This part joins a robot's gripper head to its arm. Datums are the head's axis and the underside of the head's fixed plate, which lies on top; y points to the column. That plate has M10 threads at x ±58, y 150 and 200. Two arm cheeks at x ±95 run from y 165 to the carriage at y 450, their tops 19 mm below the datum, with M8 threads at y 190, 265, 340 and 415. A cover hangs on M5 threads at x ±125, y 225 and 405. A 60 mm square gearbox passes through at y 189. Motor plugs within x ±17 rise to 15 mm below the datum near y 376. A switch mounts against x 150, y 256, on M5 screws 24 mm apart; cable hangers at x ±132, y 146. Grippers sweep 3 mm above. Load: 2.2 kN at the head's axis with all three grippers full; 0.49 kN of it hangs in each gripper's jaws, 399 mm from the axis, and any of them may be empty. Ten yearly.

The grippers pass only 3 mm above, so the top must be flat and every screw head sunk. The gap of 19 mm between fixed plate and cheeks is filled by one S235 plate, laser-cut and then ground on both faces so that the head stands level.

It is 300 mm wide, which brings its edge to the switch, and runs from y 128 to 442, 8 mm short of the carriage. A 70 mm window lets the gearbox through with 5 mm all round. A notch 130 mm wide and 92 mm deep, open at the back, frees the plugs and their cables.

The weakest place is beside the window, where the cheeks begin. It bends most with two full grippers in front and the empty one over the arm: 1.71 kN × 165 mm + 0.98 kN × 200 mm on 230 × 19 mm gives 35 MPa.

The M8 and M5 screws are counterbored from above. The M10 screws come from below, so the head can be bolted to this plate first and then set on the arm. The switch's threads are in the edge.

The model, in CadQuery:

```python
"""Arm plate. Lies under the fixed plate, so that the grippers pass over it."""

import cadquery as cq

SIDES = (-1, 1)


def both(*sizes):
    return [side * size for size in sizes for side in SIDES]


CLEAR = {3: 3.4, 4: 4.5, 5: 5.5, 6: 6.6, 8: 9, 10: 11, 12: 13.5, 16: 17.5}
SINK_D = {3: 6.5, 4: 8, 5: 10, 6: 11, 8: 15, 10: 18, 12: 20}
SINK = {3: 3.5, 4: 4.5, 5: 5.5, 6: 6.5, 8: 9, 10: 11, 12: 13}
LIFT_BLOCK = dict(h=45, gap=6, w=60, body=60, flange=10, length=97.4, steel=70, along=40, across=40, m=8, deep=12)
GUIDE_X = 95
SEAT_Y = -100
CARRIAGE = (250, 24, 450)
CARRIAGE_Y = SEAT_Y - LIFT_BLOCK["h"]
COVER_BOLTS = [(x, y) for x in both(125) for y in (-45, -225)]
TURN_Y = CARRIAGE_Y - CARRIAGE[1] - 450
DISC_BOLTS = [(x, y) for x in both(58) for y in (150, 200)]
ARM_W, ARM_T, ARM_YS = 300, 19, (128, CARRIAGE_Y - CARRIAGE[1] - TURN_Y - 8)
ARM_WINDOW, ARM_NOTCH = 70, (130, 92)  # for the turn gearbox, and for its motor's plugs
ARM_BOLTS = [(x, y) for x in both(GUIDE_X) for y in (190, 265, 340, 415)]
TURN_SWITCH_Y = 256
TURN_SWITCH_HOLES = both(12)
CLIP_AT = (132, 146)
TURN_M = 3
RING_TEETH = 108
TURN_TEETH = 18
TURN_CENTRES = TURN_M * (RING_TEETH + TURN_TEETH) / 2


def counterbore(m):
    """Hole diameter, head diameter and head depth for a bolt."""
    return CLEAR[m], SINK_D[m], SINK[m]


ARM_FACE_Y = CARRIAGE_Y - CARRIAGE[1]

nose, back = ARM_YS
top = cq.Workplane("XY")
underside = cq.Workplane(cq.Plane(origin=(0, 0, -ARM_T), xDir=(-1, 0, 0), normal=(0, 0, -1)))
right_edge = cq.Workplane("YZ", origin=(ARM_W / 2, 0, -ARM_T / 2))

plate = (
    cq.Workplane("XY")
    .moveTo(0, (nose + back) / 2)
    .rect(ARM_W, back - nose)
    .moveTo(0, TURN_CENTRES)
    .rect(ARM_WINDOW, ARM_WINDOW)
    .extrude(-ARM_T)
    .moveTo(0, back)
    .rect(ARM_NOTCH[0], 2 * ARM_NOTCH[1])
    .cutBlind(-ARM_T)
    .edges("|Z")
    .fillet(8)
)
plate = (
    plate.copyWorkplane(top)
    .pushPoints(ARM_BOLTS)
    .cboreHole(*counterbore(8))
    .copyWorkplane(top)
    .pushPoints([(x, ARM_FACE_Y + y - TURN_Y) for x, y in COVER_BOLTS])
    .cboreHole(*counterbore(5))
    .copyWorkplane(underside)
    .pushPoints(DISC_BOLTS)
    .cboreHole(*counterbore(10))
    .copyWorkplane(top)
    .pushPoints([(x, CLIP_AT[1]) for x in both(CLIP_AT[0])])
    .hole(5)
    .copyWorkplane(right_edge)
    .pushPoints([(TURN_SWITCH_Y + y, 0) for y in TURN_SWITCH_HOLES])
    .hole(5, 13)
)

result = plate
```
